This ring ties three leg braces to the foot of a hi-hat stand's column; 20,000 a year. Measure heights from the shoulder it sits on.

It fits round an aluminium neck, 24.4 mm across at the shoulder, 17 high, narrowing 1° per side. The shoulder is 29 across.

The braces pivot 22 mm from the axis at height 9, spaced at 120°. Each is 3.04 thick and 12 wide with round ends, and swings from level to nearly upright when the legs fold. It should not drop below level. The pivots are 4 mm rivets that grip 9.5 mm, including a 0.8 washer.

Two 4 mm pins with 7 mm heads secure it, each midway between two braces at height 9; their heads seat 15.5 from the axis.

One brace may pull with 70 N. Mass and cost both matter.

A 70 N pull is little: on two cheeks 2.6 mm thick the 4 mm rivet bears with about 3 MPa. Glass-filled nylon PA6-GF30 carries that, weighs about a fifth of zinc and needs no plating. It is injection-moulded, then drilled in line through each fork so that both cheeks match.

Each fork is 8.6 wide where the rivet passes, which with the washer leaves 0.1 of play in the 9.5 grip. Its 3.3 mm slot opens upwards and outwards, so the brace can fold upright and the mould needs no slide. The slot's floor lies 6.2 below the pivot and stops a 12 mm brace just below level.

The bore follows the neck's 1° taper with 0.1 of play, and the ring round it is at least 2.2 thick. Two flat pads between the forks bring the pins' heads to 15.5.

The part in CadQuery (millimetres):

```python
"""Brace collar."""

from math import radians, tan
import cadquery as cq

LOWER_D = 19
TUBE_WALL = 1
PIN_D = 4
PIN_L = 7
PIN_HEAD_D = 7
PIN_R = LOWER_D / 2 - TUBE_WALL + PIN_L
RING_PIN_TURNS = (30, 150)
BOSS_TOP = 177
NECK_D, NECK_H, NECK_DRAFT = 24.4, 17, 1  # the neck inside the ring: width at the shoulder, height, degrees per side
LEG_ANGLES = (-30, 90, 210)
STRIP_W = 12
RIVET_HOLE = 4.2
RIVET_GRIP = 9.5
BRACE_R, BRACE_Z, RING_D, RING_H, FORK_GAP, RIVET_WASHER_T = 22, 186, 29, NECK_H, 3.3, 0.8
FORK_W = RIVET_GRIP - RIVET_WASHER_T

pivot, pads = BRACE_Z - BOSS_TOP, [a - LEG_ANGLES[0] for a in RING_PIN_TURNS]

profile = (
    cq.Sketch()
    .circle(RING_D / 2)
    .parray(BRACE_R - 3, 0, 360, 3)
    .rect(20, FORK_W + 0.1)
    .reset()
    .push([  # pads for the pins' heads
        cq.Location(cq.Vector(0, 0, 0), cq.Vector(0, 0, 1), a) * cq.Location(cq.Vector(PIN_R - 1.5, 0, 0))
        for a in pads
    ])
    .rect(3.1, PIN_HEAD_D + 1)
    .reset()
    .clean()
)
collar = cq.Workplane("XY").placeSketch(profile).extrude(RING_H, taper=0.6)

# the fork's floor stops the brace just below level
widening = 2 * RING_H * tan(radians(0.6))
slot = (
    cq.Workplane("XY", origin=(BRACE_R - STRIP_W / 2 + 9.5, 0, pivot - STRIP_W / 2 - 0.2))
    .rect(20, FORK_GAP)
    .workplane(offset=RING_H)
    .rect(20 + widening, FORK_GAP + widening)
    .loft()
)
for a in (0, 120, 240):
    collar = collar.cut(slot.rotate((0, 0, 0), (0, 0, 1), a))

envelope = (
    cq.Workplane("XZ")
    .polyline([(0, 0), (40, 0), (BRACE_R + 8, pivot), (BRACE_R + 6.5, RING_H), (0, RING_H)])
    .close()
    .revolve(360, (0, 0, 0), (0, 1, 0))
    .edges(">Z")
    .fillet(5)
)
collar = collar.intersect(envelope)

neck_r = (NECK_D + 0.1) / 2
collar = collar.cut(
    cq.Workplane(obj=cq.Solid.makeCone(neck_r, neck_r - RING_H * tan(radians(NECK_DRAFT)), RING_H))
)

pin_hole = cq.Workplane("YZ", origin=(0, 0, pivot)).circle(PIN_D / 2).extrude(PIN_R)
for a in pads:
    collar = collar.cut(pin_hole.rotate((0, 0, 0), (0, 0, 1), a))

rivet_hole = cq.Workplane("XZ", origin=(BRACE_R, 6, pivot)).circle(RIVET_HOLE / 2).extrude(12)
for a in (0, 120, 240):
    collar = collar.cut(rivet_hole.rotate((0, 0, 0), (0, 0, 1), a))

result = collar
```
